A monitor hangs on its arm by a slider that drops over an upright tongue. This part must click in when the slider is home, stop it from lifting, and let go under a finger without tools.

Heights count from the slider's centre, depths from its face toward the tongue.

- The tongue's face is 0.3 mm away. It has a recess 28 mm wide and 2.8 mm deep, whose upper edge is at 20.3 mm when the slider is home. The tongue itself ends at 23.5 mm.
- The slider has an upright bed 16.8 mm wide, from 18.4 mm below centre up to its top at 28 mm. It is 3 mm deep below -4 mm and 5.1 mm deep above that. An M3 countersunk screw goes in at -12 mm.
- From 20.3 mm upward the slider is notched 29 mm wide. Fingers reach in from above and press toward the screen.

It carries no weight, only an accidental lift. 60,000 a year.

A single springy leaf can be latch, spring and button in one moulding. I choose PA6, which stands repeated bending.

The leaf is 16 mm wide and 3 mm thick. It is screwed down in the shallow part of the bed and free above -4 mm, where it has 2.1 mm to bend back. Its barb stands 1.5 mm out, so it catches by 1.2 mm. The ramp beneath it pushes the leaf aside as the slider drops. The upper face is square, so lifting cannot cam it out, and it lies 0.8 mm under the recess's edge, so it always snaps home.

Bending by 1.2 mm strains the root by 1.5 x 3 x 1.2 / 22.7² = 1 %, which nylon bears. In the slider's notch the leaf widens to a 27 mm tab reaching 52 mm and leaning away from the screen. Five small ribs fill the hollow of that lean. About 6 N on the tab should free it, to be tested.

The model, in FreeCAD:

```python
"""Latch, as it sits in the slider. z counts from the slider's centre.
x points toward the screen and counts from the screen's mounting face: the slider's face toward the tongue is at x = -15.7.
Pressing the tab toward the screen draws the barb out of the tongue."""

import FreeCAD as App
import Part
from FreeCAD import Vector

YOKE_FACE = 24
SCREEN_X = 40
FIT = 0.3
RAIL_H = 28
SLIDER_FLOOR = YOKE_FACE + FIT - SCREEN_X
LEAF_W = 16
LEAF_T = 3
LEAF_FOOT = -18
CATCH_Z = 19.5
BARB = 1.2
LATCH_SCREW_Z = -12
TAB_W = 27
TAB_FOOT = 24.5
TAB_TOP = 52
TAB_LEAN = 5

LATCH_SCREW = Vector(SLIDER_FLOOR, 0, LATCH_SCREW_Z)
LATCH_BACK = [(SLIDER_FLOOR, LEAF_FOOT), (SLIDER_FLOOR, RAIL_H), (SLIDER_FLOOR - TAB_LEAN, TAB_TOP)]


def prism(points, direction):
    return Part.Face(Part.makePolygon(points + points[:1])).extrude(direction)


def profile_xz(points, half_width):
    return prism([Vector(u, -half_width, z) for u, z in points], Vector(0, 2 * half_width, 0))


x = SLIDER_FLOOR

leaf = profile_xz(LATCH_BACK + [(u + LEAF_T, z) for u, z in reversed(LATCH_BACK)], 20)

half = [(LEAF_W / 2, LEAF_FOOT), (LEAF_W / 2, TAB_FOOT), (TAB_W / 2, TAB_FOOT), (TAB_W / 2 - 1, TAB_TOP)]
outline = half + [(-y, z) for y, z in reversed(half)]
front = prism([Vector(x - 10, y, z) for y, z in outline], Vector(15, 0, 0))
corners = [e for e in front.Edges if e.BoundBox.XLength > 1 and e.CenterOfMass.z < TAB_TOP - 0.01]
front = front.makeFillet(1, corners)
corners = [e for e in front.Edges if e.BoundBox.XLength > 1 and e.CenterOfMass.z > TAB_TOP - 0.01]
front = front.makeFillet(2, corners)

barb = profile_xz(
    [(x, CATCH_Z), (x - BARB - FIT, CATCH_Z), (x - BARB - FIT, CATCH_Z - 0.8), (x, CATCH_Z - 5)], 6
)

rib = profile_xz(
    [(x + 1, TAB_FOOT + 0.5), (x - 2.8, TAB_FOOT + 0.5), (x - 2.8, 41), (x - 2, 41)], 0.6
)

latch = leaf.common(front).fuse(barb)
for i in range(-2, 3):
    latch = latch.fuse(rib.translated(Vector(0, 5.5 * i, 0)))

hole = Part.makeCylinder(1.7, LEAF_T + 1, LATCH_SCREW, Vector(1, 0, 0))
countersink = Part.makeCone(3.36, 0, 3.36, LATCH_SCREW, Vector(1, 0, 0))

result = latch.cut(hole).cut(countersink).removeSplitter()
Part.show(result)
```
